The hub passes a brake's torque, up to 1.15 N m, from a floating friction disc to a motor shaft. With z rearward from the shaft's shoulder, against which the hub stops, the seat is 6.98 mm across and has two flats at 90° to each other, 3 mm from the axis, from z 6.5 to 12.5. The disc has a 14.06 mm square window with 1.5 mm corners from z 0 to 3, is slid on from the rear once the hub is in place, and must move 0.15 mm along it; behind it an end plate with a 20 mm hole fills z 3.5 to 6.3, and the web of the encoder's base begins at z 14.3. The hub is locked after the end plate is on. Plan for 6,000 a year.

A square prism with a round bore is a natural pressed shape: pressing and sintering give the square without milling. Only the bore is reamed, and the cross holes, which a punch cannot form, are drilled and tapped.

The square is 14 mm, so the disc slides with 0.06 mm of play. With its 1.5 mm corners it measures 18.6 mm across, and the end plate's 20 mm hole passes over it.

The hub is 12.5 mm long. That brings two M3 set screws to z 9.5, behind the end plate, where a key still reaches them, over the middle of the shaft's flats. From flat to outer face is 4 mm, so a 4 mm screw ends flush.

The rear end has a 0.5 mm lead-in for the disc. A 0.15 mm land round it spares the press punch a feather edge.

The model, in build123d:

```python
"""Brake hub."""

from build123d import *

HUB_SEAT_D = 7
HUB_W, HUB_R, HUB_L, HUB_SCREW_Z, HUB_LEAD, HUB_LAND = 14, 1.5, 12.5, 9.5, 0.5, 0.15


def brake_hub_blank(bore):
    with BuildPart() as hub:
        with BuildSketch():
            RectangleRounded(HUB_W, HUB_W, HUB_R)
        extrude(amount=HUB_L - HUB_LEAD)
        # lead-in for the disc; the land spares the punch a feather edge
        with BuildSketch(Plane.XY.offset(HUB_L - HUB_LEAD)):
            RectangleRounded(HUB_W - 2 * HUB_LAND, HUB_W - 2 * HUB_LAND, HUB_R - HUB_LAND)
        extrude(amount=HUB_LEAD, taper=45)
        Hole(bore / 2)
    return hub.part


with BuildPart() as hub:
    add(brake_hub_blank(HUB_SEAT_D))
    with PolarLocations(HUB_W / 2, 2, 0, 180):
        with Locations(Location((0, 0, HUB_SCREW_Z), (0, 90, 0))):
            Hole(3 / 2, HUB_W / 2)

result = hub.part
```
